Stop pin for the blade linkage of a table-top rover. It sits in the tail of a swinging acrylic link, 3 mm thick with a 5 mm reamed hole. Datum is the link's inner face, with the link midway in its end play of 0.25 mm either way.

Going inward there is a gap of 1.25 mm, then the body's side sheet, 1.5 mm thick with an arc slot 6.4 mm wide. Directly behind that lies a 2 mm hook plate. The pin travels in the slot; the ends of slot and hook are placed for a contact diameter of 5.5 mm.

In normal work the hook takes 23 N from it. If the whole push lands on one end of the blade, allow 70 N. The link must not be squeezed or cracked by the way the pin is held. Two per rover, one rover a year, dry soil dust.

Pressing or clamping would crack acrylic, so the pin is bonded. Its spigot is 4.9 in the 5 mm hole, which leaves a film of adhesive, and 3 long to match the link.

A flange 9 across and 1 thick seats on the link's face, holds the pin square and spreads its tilt. It leaves 0.25 to the body's sheet. The link's end play can just close that, and the flange then slides on the sheet.

Beyond the flange the head is 5.5 in diameter and 4 long. It crosses that 0.25, the 1.5 sheet and the 2 mm hook, and stands 0.25 past, so the hook bears on nearly its full thickness. With the link fully out the pin's end is flush with the hook, and less the 0.3 chamfer 1.7 of the 2 mm still bears.

The lever from link face to hook middle is 3.75. At 70 N the spigot bends at 70 × 3.75 / 11.5 = 23 MPa, far below what brass bears. The bond and the acrylic round it are weaker and are to be tested at that load. Free-cutting brass turns in one piece and slides on aluminium without grease.

CAD program (CadQuery, mm):

```python
"""Stop pin. Bonded into the link's tail; it reaches through the slot in the body's side sheet to the hook plate."""

import cadquery as cq

LEAD_IN = 0.3
STOP_HEAD = 5.5
LINK_T = 3
LINK_BORE = 5
BOND_GAP = 0.1
FLANGE_D = 9
FLANGE_T = 1
STOP_PIN = ((LINK_BORE - BOND_GAP, LINK_T), (STOP_HEAD, 4), 0)


def flanged_pin(spigot, journal, bore):
    """A flange on z = 0, with a spigot below it and a journal above, each (diameter, length)."""
    part = (
        cq.Workplane("XY")
        .circle(FLANGE_D / 2)
        .extrude(FLANGE_T)
        .union(cq.Workplane("XY").circle(spigot[0] / 2).extrude(-spigot[1]))
        .union(cq.Workplane("XY").circle(journal[0] / 2).extrude(FLANGE_T + journal[1]))
        .faces("<Z or >Z")
        .edges()
        .chamfer(LEAD_IN)
    )
    if bore:
        part = part.cut(
            cq.Workplane("XY", origin=(0, 0, -spigot[1]))
            .circle(bore / 2)
            .extrude(spigot[1] + FLANGE_T + journal[1])
        )
    return part


result = flanged_pin(*STOP_PIN)
```
